One side of a robot's lift housing needs a removable cover. Heights are from the deck. The station's centreline and the column's axis are the other datums; x points to the rear.

- In front, the console's rear edge is at x = -243 mm, and its side wall is 220 mm from the centreline. The cover should continue that wall.
- The mast's top plate lies at 978 mm and reaches out to 212 mm.
- The rear panel's outer face is at x = 343 mm. Its air and mains fittings need 100 mm from the centreline, up to 320 mm high.
- A second cover meets this one on the centreline.

It keeps hands away from the ball screw and the rails. One technician must be able to take it off sideways. 100 a year.

The cover is 2 mm DC01 sheet, laser cut and bent. At about 12 kg one person can handle it.

Its side wall lies 220 mm out, in line with the console. It starts at x = -241 mm, which leaves a 2 mm seam. A 25 mm return stiffens that front edge. At the rear the sheet turns round the corner and lies on the rear panel. It stops 1 mm before the centreline, so the two covers don't fight for room.

A 25 mm flange at the top rests on the mast's plate and carries the cover while its screws go in. The flange is shorter than the side wall, which leaves the bent corners open.

Six M4 screws hold it, three on top and three at the rear, all reached from outside. A 100 x 320 mm corner is cut away round the fittings, so hoses and mains can stay connected.

CAD program (CadQuery, mm):

```python
"""Near cover."""

import cadquery as cq

BEAM_H = 100
BEAM_Z = 100
DECK_H = 100
DECK_T = 5
DECK_Z = BEAM_Z + BEAM_H + DECK_H + DECK_T
SHEET, BEND_R = 2, 2
CAB_SEAM = -243
CAB_REAR = 345
CAB_W = 440
CAB_TOP = 1285
SEAM_GAP = 2
RETURN = 25
SERVICE_CUT = (200, 320)
COVER_SCREWS_X, COVER_SCREWS_Z, COVER_TOP_Y, COVER_REAR_Y = (-150, 50, 280), (360, 800, 1230), 204, 128
CLEAR = {3: 3.4, 4: 4.5, 5: 5.5, 6: 6.6, 8: 9, 10: 11, 12: 13.5, 14: 15.5}

CAB_H, HALF = CAB_TOP - DECK_Z, CAB_W / 2

x0, gap = CAB_SEAM + SEAM_GAP, SHEET + BEND_R

# side sheet with the front return and the rear wall
walls = (
    cq.Workplane("XY", origin=(0, 0, 1))
    .polyline([
        (x0, RETURN - HALF),
        (x0, -HALF),
        (CAB_REAR, -HALF),
        (CAB_REAR, -1),
        (CAB_REAR - SHEET, -1),
        (CAB_REAR - SHEET, SHEET - HALF),
        (x0 + SHEET, SHEET - HALF),
        (x0 + SHEET, RETURN - HALF),
    ])
    .close()
    .extrude(CAB_H - gap - 1)
    .edges("|Z")
    .filter(lambda e: abs(e.Center().y - (SHEET - HALF)) < 0.1)
    .fillet(BEND_R)
    .edges("|Z")
    .filter(lambda e: abs(e.Center().y + HALF) < 0.1)
    .fillet(BEND_R + SHEET)
)

# top return
x_mid = (x0 + CAB_REAR) / 2
top = (
    cq.Workplane("YZ", origin=(x0 + gap + 2, 0, 0))
    .polyline([
        (-HALF, CAB_H - 20),
        (-HALF, CAB_H),
        (RETURN - HALF, CAB_H),
        (RETURN - HALF, CAB_H - SHEET),
        (SHEET - HALF, CAB_H - SHEET),
        (SHEET - HALF, CAB_H - 20),
    ])
    .close()
    .extrude(CAB_REAR - x0 - 2 * gap - 4)
    .edges(cq.selectors.NearestToPointSelector((x_mid, SHEET - HALF, CAB_H - SHEET)))
    .fillet(BEND_R)
    .edges(cq.selectors.NearestToPointSelector((x_mid, -HALF, CAB_H)))
    .fillet(BEND_R + SHEET)
)

# round the supply connections
service = (
    cq.Workplane("YZ", origin=(CAB_REAR, 0, 0))
    .rect(SERVICE_CUT[0], 2 * SERVICE_CUT[1])
    .extrude(-SHEET)
    .edges("|X")
    .fillet(6)
)

# cover screws
top_screws = (
    cq.Workplane("XY", origin=(0, 0, CAB_H))
    .pushPoints([(x, -COVER_TOP_Y) for x in COVER_SCREWS_X])
    .circle(CLEAR[4] / 2)
    .extrude(-SHEET)
)
rear_screws = (
    cq.Workplane("YZ", origin=(CAB_REAR, 0, 0))
    .pushPoints([(-COVER_REAR_Y, z - DECK_Z) for z in COVER_SCREWS_Z])
    .circle(CLEAR[4] / 2)
    .extrude(-SHEET)
)

result = walls.union(top).cut(service).cut(top_screws).cut(rear_screws)
```
